A small indoor walking robot needs an upper frame that ties its six hip servos and walls together. Ten a year. Datum: body centre, z = 0 at the servos' mid-height, mm.
- Servos: axes (±111,±70), facing 50° off x, and (0,±100), facing y. Tops at z 16; a 19-wide ridge 3.5 higher ends 31.5 inboard. M2 nuts 36 inboard at ±8 and 22.5 inboard at ±13.5. Each hip pushes sideways with 46 N.
- A flat three-core lead, 4.1 wide, runs inboard from each servo's top.
- Walls: tops at z 20.5, screws 32.5 inboard at ±20; the front wall's outer face is at x −104.6.
- A removable lid drops in: half-plan (−103,0), (−88,23), (−50,40), (0,46), (50,40), (92,28). Its 2 mm ears, 5.8 wide, lie flush, with M2.5 screws at (−89,±28) and (96,±20), in heat-set inserts 3.5 across and 4 long.
- A lead in a soft sleeve, 6.3 × 2.4, crosses the wall at x −62.5, y positive, and must be gripped.

The frame is 6 mm thick, on the walls at z 20.5, with pads that reach 4.5 mm further down to the servos. Screwing it to every servo turns the hips' 46 N into a push within one ring. It is printed in PETG on its top face, so the pads point up and the visible face is flat. The lid ears' recesses then face the bed, so a slot and a square, one layer each, let the next layers bridge past the insert holes. Those holes are 3.2 mm wide, 0.3 mm narrower than the inserts. In holes of 3.5 mm the inserts would find no plastic to melt into and could pull out with the lid's screws.

Slots 19.6 mm wide take the servos' ridges. A tunnel 9 mm wide passes each lead under a 3 mm roof. M2 heads sink 3.5 mm at the servos and 4 mm at the walls. The groove for the sleeve is 2 mm high, so it squeezes the 2.4 mm sleeve by a sixth.

The weak place is in front of the lid's nose, where the ring is only 1.8 mm wide. The front wall stands under it.

The part in CadQuery (millimetres):

```python
"""Deck."""

import math
import cadquery as cq

HIP_X, HIP_Y, HIP_ANGLE, HIP_MID = 111, 70, 50, 100
HIPS = [(HIP_X, -HIP_Y, -HIP_ANGLE), (HIP_X, HIP_Y, HIP_ANGLE), (0, HIP_MID, 90), (-HIP_X, HIP_Y, 180 - HIP_ANGLE), (-HIP_X, -HIP_Y, HIP_ANGLE - 180), (0, -HIP_MID, -90)]
M2_CLEAR = 2.4
M2_SINK = 4.4
LID_INSERT_HOLE = 3.2  # the heat-set inserts are 3.5 across and melt their way in
PLASTIC_GRIP = 2
DECK_GRIP = 7
FIT, LEAD_IN = 0.3, 0.5  # room between a print and what it passes; the chamfer at a pocket's mouth
SERVO_FLANGE = 16
RIDGE_HALF = 9.5
RIDGE_END = -31.5
SIDE_HOLES, SIDE_ROW, FOOT_HOLE, FOOT_ROW = [-6.5, -14.5, -22.5, -30.5], 13.5, -36, 8
ARM_TIP, ARM_HALF, SIDE_R, END_R = -19, 19, 50, 117
DECK_TOP = 26.5
DECK_UNDER = 20.5
PAD_END, TUNNEL_W, TUNNEL_TOP = -40, 9, 23.5
POST_U = -32.5
POST_V = 20
POST_D = 6.4
LID_TAIL = 92
LID_BASE = [(-103, 0), (-88, 23), (-50, 40), (0, 46), (50, 40), (LID_TAIL, 28)]
LID_SCREWS = [(-89, 28, 127), (-89, -28, -127), (96, 20, 0), (96, -20, 0)]  # x, y, and the way that the ear points
EAR_W = 5.8
EAR_T = 2
EAR_ROOT = 6
BALANCE_X = -62.5
BALANCE_GROOVE = (7, 2)
DECK_LAYER = 0.25
SIDES = (1, -1)
FOOT_HOLES = [(FOOT_HOLE, s * FOOT_ROW) for s in SIDES]
HIP_HOLES = FOOT_HOLES + [(SIDE_HOLES[2], s * SIDE_ROW) for s in SIDES]
Z_DIR = cq.Vector(0, 0, 1)
ARMS = [cq.Location(cq.Vector(x, y, 0), Z_DIR, angle) for x, y, angle in HIPS]


def on_arms(points, arms=ARMS):
    """Points given from a hip's axis, in the body's plan."""
    return [(arm * cq.Location(cq.Vector(u, v, 0))).toTuple()[0][:2] for arm in arms for u, v in points]


POSTS = on_arms([(POST_U, -POST_V), (POST_U, POST_V)])
TIPS = on_arms([(ARM_TIP, -ARM_HALF), (ARM_TIP, ARM_HALF)])


def scallop(k):
    """Centre and radius of the hollow edge between arm k and the next."""
    a, b, radius = cq.Vector(*TIPS[2 * k + 1]), cq.Vector(*TIPS[(2 * k + 2) % 12]), SIDE_R if k % 3 else END_R
    outward = (b - a).normalized().cross(Z_DIR)
    return (a + b) * 0.5 + outward * math.sqrt(radius ** 2 - (b - a).Length ** 2 / 4), radius


def body(bottom, top):
    """Six arms with scallops between them."""
    plate = cq.Workplane("XY", origin=(0, 0, bottom)).polyline(TIPS).close().extrude(top - bottom)
    for k in range(len(ARMS)):
        centre, radius = scallop(k)
        plate = plate.cut(cq.Workplane("XY", origin=(centre.x, centre.y, bottom)).circle(radius).extrude(top - bottom))
    return plate


def placed(shape, locations):
    """A copy of the shape at each location."""
    return cq.Workplane("XY").newObject([shape.val().moved(location) for location in locations])


def on_each_arm(start, end, width, bottom, top):
    """A block along each arm, from start to end as measured from the hip's axis."""
    block = cq.Workplane("XY").box(end - start, width, top - bottom, centered=(False, True, False))
    return placed(block.translate((start, 0, bottom)), ARMS)


def ridge_pockets():
    """The raised middle of each hip servo's case lies in one of these, and is located by it."""
    return on_each_arm(RIDGE_END - FIT, 0, 2 * (RIDGE_HALF + FIT), 0, DECK_TOP)


def ridge_lead_ins():
    """The chamfers at the pockets' mouths."""
    half = RIDGE_HALF + FIT
    wide, narrow = half + 3 * LEAD_IN, half - LEAD_IN
    low, high = SERVO_FLANGE - 2 * LEAD_IN, SERVO_FLANGE + 2 * LEAD_IN
    wedge = (
        cq.Workplane("YZ", origin=(RIDGE_END - FIT, 0, 0))
        .polyline([(-wide, low), (wide, low), (narrow, high), (-narrow, high)])
        .close()
        .extrude(-RIDGE_END)
    )
    return placed(wedge, ARMS)


def lid_outline(points):
    """A boat's plan: round at the nose, cut square at the tail."""
    return cq.Workplane("XY").spline([(x, -y) for x, y in points[:0:-1]] + points).close()


def shrunk(points, wall):
    """The points of a lid outline, moved in by a wall."""
    through = [cq.Vector(x, -y) for x, y in points[:0:-1]] + [cq.Vector(x, y) for x, y in points]
    knots = [0.0]
    for a, b in zip(through, through[1:]):
        knots.append(knots[-1] + (b - a).Length)
    flank = cq.Edge.makeSpline(through, parameters=knots)
    first = len(points) - 1
    moved = [
        p + flank.tangentAt(knot, mode="parameter").cross(Z_DIR) * wall
        for p, knot in zip(through[first:], knots[first:])
    ]
    return [(p.x, p.y) for p in moved[:-1]] + [(points[-1][0] - wall, points[-1][1] - wall * 0.75)]


LID_EARS = [cq.Location(cq.Vector(x, y, DECK_TOP - EAR_T), Z_DIR, angle) for x, y, angle in LID_SCREWS]


def lid_ears(play=0.0):
    """Four round-ended tabs, each with a screw at its centre."""
    half = EAR_W / 2 + play
    ear = (
        cq.Workplane("XY")
        .moveTo(-EAR_ROOT, -half)
        .lineTo(0, -half)
        .threePointArc((half, 0), (0, half))
        .lineTo(-EAR_ROOT, half)
        .close()
        .extrude(EAR_T)
    )
    return placed(ear, LID_EARS)


deck = body(DECK_UNDER, DECK_TOP)
# Pads on the hip servos' flanges, between the walls' posts
deck = deck.union(on_each_arm(PAD_END, ARM_TIP, 2 * POST_V - POST_D - FIT, SERVO_FLANGE, DECK_UNDER))
deck = deck.cut(ridge_pockets())
deck = deck.cut(ridge_lead_ins())
deck = deck.cut(on_each_arm(PAD_END - 6, 0, TUNNEL_W, 0, TUNNEL_TOP))  # each leg's lead runs in under the deck
deck = deck.cut(
    cq.Workplane("XY", origin=(BALANCE_X, HIP_Y, DECK_UNDER))
    .box(BALANCE_GROOVE[0], HIP_Y * 0.8, BALANCE_GROOVE[1], centered=(True, True, False))
)  # the balance lead comes out here
deck = deck.cut(lid_outline(shrunk(LID_BASE, -FIT)).extrude(DECK_TOP))
deck = deck.cut(lid_ears(FIT))

# A slot, then a square, so that the layers over each ear's recess bridge past the hole
slot = cq.Workplane("XY").rect(LID_INSERT_HOLE, EAR_W + 2 * FIT).extrude(-DECK_LAYER)
square = cq.Workplane("XY").rect(LID_INSERT_HOLE, LID_INSERT_HOLE).extrude(-2 * DECK_LAYER)
insert_hole = cq.Workplane("XY").circle(LID_INSERT_HOLE / 2).extrude(-DECK_TOP)
for tool in (slot, square, insert_hole):
    deck = deck.cut(placed(tool, LID_EARS))

deck = (
    deck.copyWorkplane(cq.Workplane("XY", origin=(0, 0, DECK_TOP)))
    .pushPoints(on_arms(HIP_HOLES))
    .cboreHole(M2_CLEAR, M2_SINK, DECK_TOP - SERVO_FLANGE - DECK_GRIP)
    .pushPoints(POSTS)
    .cboreHole(M2_CLEAR, M2_SINK, DECK_TOP - DECK_UNDER - PLASTIC_GRIP)
)

result = deck
```
